When a spraying drone's arms are folded, each must be stopped and held by a catch under the next arm's hinge, against 8 N m about a pivot 390 mm away, which is about 20 N. Taking x outward along the hinge's axis from its end face and z up, the catch hangs on a 43 mm cylinder that runs from x = −58 to −24, with one M3 screw from below at x = −37, and it receives an 8 mm stud that comes to rest at (−54.6, −45.9), moving at 137° to x and reaching from z = −22 to −32. The folded motor pod's flat underside lies at z = −22 above the stud, a 54 mm sleeve turns from x = −23 outward, spray and dust are everywhere, and we need 2,000 a year.

The catch has to snap thousands of times without a spring or grease, so it is moulded in acetal, which bends and slides well.

Two jaws, 2.4 mm thick and 8 mm deep, stand 8.4 mm apart round the stud and narrow to 6 mm in front of it. Each bends 1 mm as the 8 mm stud passes. Over 15 mm of free length the strain is 3 × 2.4 × 1 / (2 × 15²) = 1.6%, which acetal stands. The holding force is estimated at 22 N and is to be tested. The mouth flares to 10.4 mm to lead the stud in.

A separate 3.6 mm post between the jaws stops the stud, so the blow doesn't load them.

A 3 mm plate joins fork and hinge. Its top is at z = −25, which leaves 3 mm under the pod, and it starts at x = −27, clear of the sleeve. Three ribs hollowed to the 43 mm cylinder keep it from turning on its single screw.

The part in CadQuery (millimetres):

```python
"""Arm catch. The stud's axis is z; the saddle is drawn as the hinge sees it."""

import math
import cadquery as cq

MOTOR_R = 690
HINGE_R = 338
FOLD = 135
SOCKET_D = 43
PIVOT = (-6.5, 17.5)
INNER_L = 58
INNER_SCREWS = -37
STUD_D = 8
CATCH_Z, CATCH_T, CATCH_BOSS, SADDLE_RIBS, SADDLE_W = -25, 3, 10, (-29, -45, -55), 26
CATCH_PLAN = [(-27, 14, 2), (-57, 14, 2), (-57, -8, 8), (-72, -27, 4), (-72, -37), (-68, -41), (-60, -32), (-50, -20, 8), (-27, -14, 2)]
FORK_H, JAW_T, JAW_ROOT, JAW_TIP, FORK_BACK, STOP_W = 8, 2.4, 12, -6.5, 15, 3.6
JAW_INSIDE = [(JAW_ROOT, 4.2), (-1, 4.2), (-2.75, 3), (-3.2, 3), (JAW_TIP, 5.2)]  # from the stud: along its way, and across
JAW_OUTSIDE = JAW_INSIDE[0][1] + JAW_T
PILLAR_R = 44.5
PILLAR = (PILLAR_R / math.sqrt(2), PILLAR_R / math.sqrt(2))


def slope(angle):
    return math.tan(math.radians(angle))


def outline(corners):
    """A sketch through corners (x, y) or (x, y, radius)."""
    sketch = cq.Sketch().polygon([c[:2] for c in corners + corners[:1]])
    for x, y, *radius in corners:
        if radius:
            corner = cq.selectors.NearestToPointSelector((x, y, 0))
            sketch = sketch.reset().vertices(corner).fillet(radius[0])
    return sketch.reset()


def post(x, y, z0, z1, d, angle=1):
    """A round post that narrows from z0 to the diameter d at z1."""
    h = z1 - z0
    return cq.Workplane(obj=cq.Solid.makeCone(d / 2 + h * slope(angle), d / 2, h, cq.Vector(x, y, z0), cq.Vector(0, 0, 1)))


def fork_place():
    """Where the stud of the folded arm comes to rest, as the next hinge sees it; x points the way it goes."""
    pivot = cq.Vector(HINGE_R + PIVOT[0], PIVOT[1], 0)
    arm = cq.Vector(MOTOR_R + PILLAR[0], PILLAR[1], 0) - pivot
    c, s = math.cos(math.radians(FOLD)), math.sin(math.radians(FOLD))
    reach = cq.Vector(arm.x * c - arm.y * s, arm.x * s + arm.y * c, 0)
    rest = pivot + reach
    return cq.Location(cq.Plane(origin=(rest.y - HINGE_R, -rest.x, 0), xDir=reach.normalized(), normal=(0, 0, 1)))


FORK = fork_place()

hinge = FORK.inverse
jaw = [(STUD_D / 2 + 0.05, STOP_W / 2), (JAW_ROOT, STOP_W / 2, 0.8), (*JAW_INSIDE[0], 0.8), *JAW_INSIDE[1:], (JAW_TIP, JAW_OUTSIDE), (FORK_BACK, JAW_OUTSIDE, 1)]
fork = (
    cq.Workplane(cq.Plane(origin=(0, 0, CATCH_Z), xDir=(1, 0, 0), normal=(0, 0, -1)))
    .placeSketch(outline(jaw + [(x, -y, *r) for x, y, *r in jaw[::-1]]))
    .extrude(FORK_H, taper=0.5)
)

ribs = (
    cq.Workplane("XY", origin=(0, 0, CATCH_Z - 1))
    .pushPoints([(x, 0) for x in SADDLE_RIBS])
    .rect(2.2, SADDLE_W)
    .extrude(10, taper=0.6)
)
socket = cq.Workplane("YZ").circle(SOCKET_D / 2).extrude(-INNER_L)
screw = cq.Workplane("XY").center(INNER_SCREWS, 0).circle(3.4 / 2).extrude(CATCH_Z - CATCH_T)
saddle = (
    cq.Workplane("XY", origin=(0, 0, CATCH_Z))
    .placeSketch(outline(CATCH_PLAN))
    .extrude(-CATCH_T)
    .union(ribs)
    .union(post(INNER_SCREWS, 0, CATCH_Z - 1, CATCH_Z + 5, CATCH_BOSS))
    .cut(socket)
    .cut(screw)
)

result = fork.union(cq.Workplane(obj=saddle.val().moved(hinge)))
```
